An inspection window in a slim titanium strut needs a removable cover. Positions are across and along the strut, from a point on the midline of the flat where the cover lies.

- Flat: 8.4 mm wide, open downward to −7 mm
- Upper limit: a roof running from (−4.2, 3.5) to a peak at (1, 7.1), then down to (4.2, 4.9); the peak is rounded to a 1.6 mm radius, so it reaches only 6.76 mm
- Window: Ø2.5 at (−0.2, −1.8)
- Screws: two M2 × 3 with Ø3.8 heads, at (−3, 1.8) and (3, −1.8); they need at least 2 mm below the cover
- No load beyond the screws
- 4 K, high vacuum, non-magnetic; must not trap gas
- 360 a year

Nothing loads this cover, so a flat piece of 0.8 mm titanium sheet is enough. It shrinks with the strut and leaves 2.2 mm of the screws for their threads. Laser cutting gives the whole outline in one pass, and tumbling takes off the edges.

The plate fills the 8.4 mm width. Its top follows the roof 0.3 mm lower, 0.24 mm at the rounded peak, so it drops in one way round. Corners have 1.3 mm radii, and one lower corner is cut off at a slant.

The screws stand close to the sides. A 2.2 mm clearance hole at 3 mm would leave 4.2 − 3 − 1.1 = 0.1 mm of metal, too thin to cut cleanly. I open both holes to the edge as slots. They open to opposite sides, so with both screws in, the plate cannot slide off either way.

CAD program (OpenSCAD, mm):

```openscad
// Side plate.

$fn = 96;

M2_CLEAR = 2.2;
SIDE_T = 0.8;
SIDE_CORNER = 1.3;
SIDE_SCREWS = [[-3, 1.8], [3, -1.8]];
SIDE_OUTLINE = [[-4.2, 3.2], [-4.2, -2.6], [-2.2, -6], [4.2, -6], [4.2, 4.6], [1, 6.8]];

module outline() {
    offset(r = SIDE_CORNER)
        offset(delta = -SIDE_CORNER)
            polygon(SIDE_OUTLINE);
}

// Screw slot, open to the nearest side of the plate
module screw_slot(x, y) {
    hull()
        for (end = [x, 3 * x])
            translate([end, y])
                circle(d = M2_CLEAR);
}

linear_extrude(height = SIDE_T)
    difference() {
        outline();
        for (p = SIDE_SCREWS)
            screw_slot(p[0], p[1]);
    }
```
